This is the fixed front part of a robot vacuum's top; it covers the deck and keeps a decorative cap and the power button in place. Measured from the body's axis (x right, y forward, z above the floor, mm), the deck lies at z 51.7 inside a crest of radius 82.2, and has three cups of 5.5 bore at (±60, 32) and (0, 76.5), with floors at 46.5 that are 1.2 thick and have 2.9 holes. The lid behind ends at y 15.1, with its top at 55 out to radius 79 and a rim at 53 out to radius 81.3, and the two must look like one disc. The cap at (0, 40.5) is 33 square with corners of radius 13, above a 36 flange with corners of 14.5 topping out at 53.7; the button at (25.5, 51.5) is 10.2 square with corners of 3.8, above a 12.4 flange with corners of 4.9 at 53.2. Two lid tabs, 12 wide at x ±50, reach y 18.5 with tops at 53.6 and push up with 1.5 N together. We need 200,000 a year.

The panel has to continue the lid's surface, trap two flanged pieces and hold down two tabs. At 200,000 a year it is an ABS moulding, 1.3 mm thick, with its underside at 53.7. It ends at y 15.9, which leaves a seam of 0.8 mm.

The cap's opening is about 33.7 mm wide at the underside, so it overlaps the 36 mm flange by 1.1 mm a side; the button's 11 mm opening overlaps its flange by 0.7 mm. A raised ring 1.1 mm high surrounds the cap.

Three bosses stand in the deck's cups and take thread-forming screws from below, so no screw shows. Their pilots stop 1.1 mm under the top face. The straight edge at the seam would sag under a finger, so a 26 mm rib on each side rests on the deck. A short rib beside each tab, 0.3 mm clear, guides the lid sideways.

The model, in build123d:

```python
"""Front panel."""

from functools import cache
from math import radians, tan
from build123d import *

WALL = 1.3
RIB = 0.9
DRAFT = 0.6
SCREW_L = 8
PILOT_D = 2.1
BOSS_D = 5.2
R_TOP, Z_TOP, R_FLANGE, Z_FLANGE = 79, 55, 81.3, 53
SEAM_Y, SEAM_GAP = 15.5, 0.8
Z_DECK = Z_FLANGE - WALL
PANEL_SCREWS, Z_PANEL_BOSS = [(60, 32), (-60, 32), (0, 76.5)], 46.5
CAP_AT, CAP_W, CAP_FLAT = (0, 40.5), 33, 7
RING_W, RING_H, CAP_GAP = 37.4, 1.1, 0.4
BUTTON_AT = (25.5, 51.5)
BUTTON_W = 10.2
BUTTON_R = 3.8
BUTTON_GAP = 0.4
PANEL_EDGE = SEAM_Y + SEAM_GAP / 2
TAB_X = 50
TAB_W = 12
UP = (Align.CENTER, Align.CENTER, Align.MIN)
CUT = Mode.SUBTRACT


def lean(height, taper=DRAFT):
    return abs(height) * tan(radians(taper))


def oblong(w, h, r=0, at=(0, 0)):
    with BuildSketch() as sketch:
        with Locations(at):
            RectangleRounded(w, h, r) if r else Rectangle(w, h)
    return sketch.sketch


def prism(sketch, z0, z1, taper=DRAFT, mode=Mode.ADD):
    """Extrudes the sketch from z0 to z1, up or down, narrowing by the taper."""
    with BuildPart() as tool:
        extrude(sketch, amount=abs(z1 - z0), dir=(0, 0, 1))
        if taper:
            draft([face for face in tool.faces() if abs(face.normal_at().Z) < 0.5], Plane.XY, taper)
        if z1 < z0:
            mirror(about=Plane.XY, mode=Mode.REPLACE)
    add(tool.part.moved(Pos(0, 0, z0)), mode=mode)


def posts(points, d, z0, z1, taper=DRAFT, mode=Mode.ADD):
    """Round posts or holes from z0 to z1, of diameter d at z1 and wider by the taper at z0."""
    radii = (d / 2 + lean(z1 - z0, taper), d / 2)[:: 1 if z1 > z0 else -1]
    with Locations(*[(x, y, min(z0, z1)) for x, y in points]):
        if taper:
            Cone(*radii, abs(z1 - z0), align=UP, mode=mode)
        else:
            Cylinder(d / 2, abs(z1 - z0), align=UP, mode=mode)


def pilots(points, mouth, end, lead=0.3):
    """Drafted pilot holes for thread-forming screws, of their nominal size half a screw deep."""
    posts(points, PILOT_D + lean(SCREW_L) - 2 * lean(end - mouth), mouth, end, mode=CUT)
    if lead:
        posts(points, PILOT_D, mouth, mouth + (lead if end > mouth else -lead), 45, CUT)


def cap_outline(width, at=(0, 0)):
    return oblong(width, width, (width - CAP_FLAT) / 2, at)


def button_outline(grow=0, at=(0, 0)):
    return oblong(BUTTON_W + 2 * grow, BUTTON_W + 2 * grow, BUTTON_R + grow, at)


def top_plate():
    """The raised top with its flange, of which front panel and lid are each a part."""
    with BuildSketch(Plane.XZ) as section:
        Polygon((0, Z_TOP), (0, Z_TOP - WALL), (R_TOP - WALL, Z_TOP - WALL), (R_TOP - WALL + 0.1, Z_DECK), (R_FLANGE, Z_DECK), (R_FLANGE, Z_FLANGE), (R_TOP + 0.3, Z_FLANGE), (R_TOP + 0.1, Z_TOP), align=None)
        fillet(section.vertices().group_by(Axis.Y)[-1].sort_by(Axis.X)[-1], 0.4)
    with BuildPart() as plate:
        revolve(section.sketch, Axis.Z)
    return plate.part


@cache
def make_front_panel():
    with BuildPart() as panel:
        add(top_plate())
        split(bisect_by=Plane.XZ.offset(-PANEL_EDGE), keep=Keep.BOTTOM)
        # Raised ring round the cap
        with BuildPart() as ring:
            prism(cap_outline(RING_W, CAP_AT), Z_TOP, Z_TOP + RING_H, 15)
            fillet(ring.faces().sort_by(Axis.Z)[-1].edges(), 0.5)
        prism(cap_outline(CAP_W + 2 * CAP_GAP, CAP_AT), Z_TOP + RING_H, Z_TOP - WALL, 1, CUT)
        prism(button_outline(BUTTON_GAP, BUTTON_AT), Z_TOP, Z_TOP - WALL, 0, CUT)
        # Screw bosses; on each side a rib that bears on the deck and one that guides the lid's tab
        posts(PANEL_SCREWS, BOSS_D, Z_TOP - WALL, Z_PANEL_BOSS)
        pilots(PANEL_SCREWS, Z_PANEL_BOSS, Z_TOP - 1.1)
        for side in (1, -1):
            prism(oblong(26, RIB, 0, (side * 27, PANEL_EDGE + 3)), Z_TOP - WALL, Z_DECK, 1)
            prism(oblong(RIB, 6, 0.4, (side * (TAB_X + TAB_W / 2 + 0.3 + RIB / 2), PANEL_EDGE + 3.5)), Z_TOP - WALL, Z_DECK, 1)
    return panel.part


result = make_front_panel()
```
